- Backs the thin flange of a pump's rotor can, which holds water at 10 bar away from the motor's windings.
- Datum: the rear face of the can's flat rim.
- The can is 0.5 mm stainless. Its rim is flat from 97.9 mm across down to about 90.5 mm. There a bend, 4.25 mm in radius on the dry side, leads into a cone. From about 88 mm, where the two would meet unrounded, the cone runs inward and back at 31.5° to the rim, and meets a 46 mm barrel about 13 mm behind the datum.
- The motor housing's spigot, 90.5 to 97.9 mm across, clamps this part against the can's rim. Both lie in a 98 mm bore.
- The windings start 18.5 mm behind the datum, outside 53 mm diameter.
- Dry side, up to about 110 °C, with some condensate.
- 100,000 a year.

Alone, the can's cone would carry 1 MPa × 44 / (0.5 × sin 31.5°) = 168 MPa at its wide end. That is already the yield of annealed 304 at 110 °C, about 165 MPa against 205 MPa cold, before any bending.

A flat backing ring would not do. Clamped at the spigot's 90.5 mm mouth and free at the barrel, 1.5 mm of steel would see about 0.47 × 45.25² / 1.5² = 430 MPa. So the support is a cone at the can's own angle and lies against it. With 1.5 mm added to the can's 0.5 mm, the same sum gives 42 MPa. Bending comes on top: the clamped rim holds the cone's edge, which adds about 1.8 × 42 = 76 MPa along the cone to the 21 MPa of pull there. That makes about 100 MPa, and I allow for 140 MPa in the bends, still under the 165 MPa yield.

The flat rim is 97.8 mm across, to drop into the bore. The 51 mm hole lets the barrel through and ends the cone just before the can's inner bend. The part reaches about 13 mm back, clear of the windings. I blank and press it from 304 sheet, which condensate won't rust, and punch the middle out last.

CAD program (build123d, mm):

```python
"""Can support. Backs the can's thin flange against the water's pressure.

z = 0 is the middle of the flat rim's thickness, 0.75 mm behind the datum; z runs back, toward the windings.
"""

import math
from build123d import *

REGISTER_D = 98
CAN_D = 46
CAN_T = 0.5
CAN_CONE = 13
CONE_R = 44
SUPPORT_T = 1.5
SUPPORT_H = 12.5
SUPPORT_BORE = 51
CAN_R = (CAN_D - CAN_T) / 2
SUPPORT_R, CONE_RUN = CONE_R + 0.29, (CONE_R - CAN_R) / CAN_CONE
SUPPORT_LINE = [(5, SUPPORT_H), (SUPPORT_R - SUPPORT_H * CONE_RUN, SUPPORT_H, 3.5), (SUPPORT_R, 0, 3.5), (REGISTER_D / 2 - 0.1, 0)]


def outline(*corners):
    """A face through corners (u, v), or (u, v, radius) where they are rounded."""
    with BuildSketch() as flat:
        with BuildLine():
            FilletPolyline([c[:2] for c in corners], radius=[sum(c[2:]) for c in corners], close=True)
        make_face()
    return flat.sketch


def turned(*corners, axis=Axis.Z, arc=360):
    """An outline of (radius, height) revolved about the axis."""
    with BuildPart() as body:
        with BuildSketch(Plane.XZ if axis == Axis.Z else Plane.XY if axis == Axis.Y else Plane.YX):
            add(outline(*corners))
        revolve(axis=axis, revolution_arc=arc)
    return body.part


def drawn(line, thickness):
    """A shell of even thickness about a middle line, revolved about z."""
    points = [Vector(p[:2]) for p in line]
    normals = [(b - a).normalized().cross(Vector(0, 0, 1)) for a, b in zip(points, points[1:])]
    sides = [], []
    for point, row, a, b in zip(points, line, normals[:1] + normals, normals + normals[-1:]):
        for side, half in zip(sides, (thickness / 2, -thickness / 2)):
            corner = point + (a + b) * half / (1 + a.dot(b))
            side.append((corner.X, corner.Y, *[r + half * math.copysign(1, a.cross(b).Z) for r in row[2:]]))
    return turned(*sides[0], *sides[1][::-1])


with BuildPart() as support:
    add(drawn(SUPPORT_LINE, SUPPORT_T))
    Hole(SUPPORT_BORE / 2)

result = support.part
```
